This nut drives the moving jaw of a machine vise and pulls it down. X runs forward from its rear end, Z up from the screw's axis.

- Screw: Tr18 x 4 left hand, 84 mm of thread, then a 13 mm shank. Its tip lies at X 29 with the jaws shut and X 133 fully open. Push: 32 kN. No chips may reach the tip.
- Body: a channel 40 wide, open upward, with side grooves 60 wide from Z 3 to 15 whose tops hold the nut down. Below them the room is 52 wide, down to Z −23.
- Fully open, the first 3 mm enter a 30.5 mm bore.
- Jaw: a half ball's 16 mm flat, centred at X 52, Z 40, leaning forward 27 degrees from upright. It must be pushed forward and down. Room in the jaw: 44 wide, from X 4.5, up to Z 53.
- A set screw at Z 42 ends at X 13.5 and is pushed back on opening.

Yearly need: 5,000.

The ball sits 40 mm above the screw, so the nut needs a tall hook, and its root governs. Without friction the ramp turns the push into 32,000 x tan 27° = 16,300 N of upward pull. At 40 mm wide and 29 thick the root sees (32,000 x 18 + 16,300 x 24) / 5,600 + 16,300 / 1,160 = 187 MPa before the notch is counted. That calls for ductile iron, sand cast, with a 7.5 mm root radius. The hook's front is the ramp at 27 degrees, and its upright back meets the set screw 0.3 mm away.

Wings 59 mm wide run along the grooves with 0.2 mm of height play. They stop the nut from turning and take the upward pull. Their rear ends are tapered to enter the grooves.

The nut is 137 mm long, so the screw's tip is still inside when the vise is open, and a disc seat closes the front. Only the rear 88 mm are threaded. The rest is bored 19 mm, which gives the tap room to run through. The round 28 mm nose enters the bore.

CAD program (OpenSCAD, mm):

```openscad
// Wedge nut. The origin is on the thread's axis, in the end of the nose.

$fn = 96;

bed_x1 = 104;
bed_h = 62;
axis_h = 33;
channel_w = 40;
groove_z0 = 36;
groove_z1 = 48;
wall_x1 = -149;
fixed_l = 39;
moving_l = 91;
plate_t = 11;
segment_x = 67;
segment_z = 11;
ramp_angle = 27;
set_x = 0.5;
set_long = 20;
set_short = 8;
set_play = 0.3;
stroke = 104;
thread_d = 18;
shoulder_l = 8;
washer_t = 1;
cage_t = 2;
nut_l = 137;
nut_top = 22;
barrel_r = 17;
barrel_w = 30;
nose_d = 28;  // the nose enters the 30.5 mm bore when the vise is fully open
wing_w = 59;
wing_taper_l = 10;
wing_taper = 4;
slide_play = 0.15;
nut_thread_l = 88;
clear_d = 19;  // the rest of the nut is bored clear
plug_d = 22;
plug_seat = 3;
hook_top = 51;
hook_root_r = 7.5;
hook_tip = 2;
fixed_x = bed_x1 - fixed_l;
moving_x = fixed_x - 2 * plate_t - moving_l;
shoulder_x = wall_x1 + 2 * washer_t + cage_t;
nut_x = shoulder_x + shoulder_l + stroke;
ramp = tan(ramp_angle);
hook_x = moving_x + set_x + set_short + set_long + set_play - nut_x;
wing_z0 = groove_z0 - axis_h + slide_play;
wing_z1 = groove_z1 - axis_h - 0.05;
eps = 0.01;

// A blind hole down from the origin, with the drill's point.
module drilled(d, depth) {
    rotate_extrude()
        polygon([[0, eps], [0, -depth - 0.3 * d], [d / 2, -depth], [d / 2, eps]]);
}

// The ramp's place at a height over the nut's axis.
function ramp_x(z) =
    moving_x + segment_x - nut_x + (z - (bed_h - axis_h) - segment_z) * ramp;

module hook() {
    rotate([90, 0, 0])
        linear_extrude(channel_w - slide_play, center = true)
            // Round the inner corner at the ramp's root
            offset(r = -hook_root_r) offset(delta = hook_root_r)
                polygon([
                    [hook_x, wing_z0], [nut_l, wing_z0], [nut_l, nut_top], [ramp_x(nut_top), nut_top],
                    [ramp_x(hook_top - hook_tip), hook_top - hook_tip],
                    [ramp_x(hook_top - hook_tip), hook_top], [hook_x, hook_top],
                ]);
}

// Wings, tapered where they enter their grooves
module wings() {
    half = [[nut_l, wing_w / 2], [hook_x + wing_taper_l, wing_w / 2], [hook_x, wing_w / 2 - wing_taper]];
    translate([0, 0, wing_z0])
        linear_extrude(wing_z1 - wing_z0)
            polygon(concat(half, [for (i = [2:-1:0]) [half[i][0], -half[i][1]]]));
}

// Barrel and nose
module barrel() {
    translate([hook_x, 0, 0])
        rotate([0, 90, 0])
            linear_extrude(nut_l - hook_x)
                intersection() {
                    circle(barrel_r);
                    square(barrel_w, center = true);
                }
}

module nose() {
    rotate([0, 90, 0])
        cylinder(h = hook_x + eps, d = nose_d);
}

// Thread, clear bore and the plug's seat
module thread() {
    rotate([0, 90, 0])
        translate([0, 0, -eps]) {
            cylinder(h = nut_l + 2 * eps, d = thread_d);
            cylinder(h = clear_d / 2 + eps, r1 = clear_d / 2 + eps, r2 = 0);
        }
}

module clear_bore() {
    translate([nut_l, 0, 0])
        rotate([0, 90, 0])
            drilled(clear_d, nut_l - nut_thread_l);
}

module seat() {
    translate([nut_l - plug_seat, 0, 0])
        rotate([0, 90, 0])
            cylinder(h = plug_seat + 2 * eps, d = plug_d);
}

difference() {
    union() {
        hook();
        wings();
        barrel();
        nose();
    }
    thread();
    clear_bore();
    seat();
}
```
